A horn's bell stem carries the air column from the bow up to the flare; this part is its half on the player's side, joined to a mirrored back half in the upright plane of the bell. The datum is the centre of the bell ferrule's upper mouth. There the stem, 47 mm outside, enters up to 16.5 mm deep, its axis leaning 5.7 degrees to the right of vertical.

At the top it butts against the flare's edge, 106 mm outside and 105 mm inside. That edge is centred 121.3 mm to the left and 397.2 mm above the datum, with its axis leaning 30 degrees to the left. A strap plate on the front pulls with up to 60 N, and the flange of the mouthpiece stay passes on up to 40 N. The inside gets breath water, the outside sweat. We need 600 a year.

The flare's edge is 0.5 mm thick, so the stem gets the same wall and the two butt flush inside and out. Yellow brass sheet takes the pressing and the brazed seams.

The stem turns through nearly 36 degrees, all in one plane. I split it there, and each half is an open shell that leaves its die freely. It is pressed from a cut blank and trimmed.

Between the two given ends the diameter is mine to choose. It opens slowly at first, from 47 to 52 mm over the first 60 mm, and faster toward the top, from 86 to 106 mm over the last 88 mm. The flare then carries on a widening that has already begun, without a marked kink in the bore.

The lower end runs on straight for 16.3 mm into its ferrule, 0.2 mm short of the middle. The upper end has no spigot, since it is a butt seam. Strap and stay pull through plates of their own; whether the wall under them stands 60 N without denting is to be tested.

The model, in CadQuery:

```python
"""Stem front."""

from math import cos, dist, radians, sin
import cadquery as cq

WALL = 0.5
BUTT = 0.2
FRONT = (0, -1, 0)
BELL_JOINT, BELL_D, BELL_FERRULE_L = cq.Plane((150.5, 0, 177), normal=(0.1, 0, 1)), 47, 33
BELL_AXIS, FLARE_D = cq.Plane((32.5, 0, 607), (0, 1, 0), (-sin(radians(30)), 0, cos(radians(30)))), 106
STEM = ((*(BELL_JOINT.origin + BELL_JOINT.zDir * BELL_FERRULE_L).toTuple(), BELL_D),
        (157, 0, 270.5, 52.2), (151.5, 0, 339, 56.6), (136.7, 0, 407, 62.8), (110.5, 0, 472.5, 72.8),
        (77, 0, 531.5, 86), (*BELL_AXIS.origin.toTuple(), FLARE_D))

# The tapered tube's centre line, and its diameter over its length
lengths = [0.0]
for a, b in zip(STEM, STEM[1:]):
    lengths.append(lengths[-1] + dist(a[:3], b[:3]))
line = cq.Edge.makeSpline([cq.Vector(*r[:3]) for r in STEM], tangents=[BELL_JOINT.zDir, BELL_AXIS.zDir],
                          parameters=lengths, scale=False)
girth = cq.Edge.makeSpline([cq.Vector(s, r[3], 0) for s, r in zip(lengths, STEM)])


def section(t):
    """The front half of the tube's wall at the fraction t of its length (x to its outer side, y away from the player)."""
    heading = line.tangentAt(t)
    plane = cq.Plane(line.positionAt(t), heading.cross(cq.Vector(*FRONT)), heading)
    r = girth.positionAt(t).y / 2
    return (
        cq.Workplane(plane)
        .moveTo(-r, 0)
        .threePointArc((0, -r), (r, 0))
        .lineTo(r - WALL, 0)
        .threePointArc((0, WALL - r), (WALL - r, 0))
        .close()
    )


count = 60
skin = cq.Solid.makeLoft([section(k / count).val() for k in range(count + 1)])
spigot = section(0).extrude(-(BELL_FERRULE_L / 2 - BUTT))
shell = cq.Workplane(obj=skin).union(spigot)

# Origin at the tube's first row, z the way that the front half faces
frame = cq.Plane(STEM[0][:3], (1, 0, 0), FRONT)
result = cq.Workplane(obj=shell.val().moved(cq.Location(frame).inverse))
```
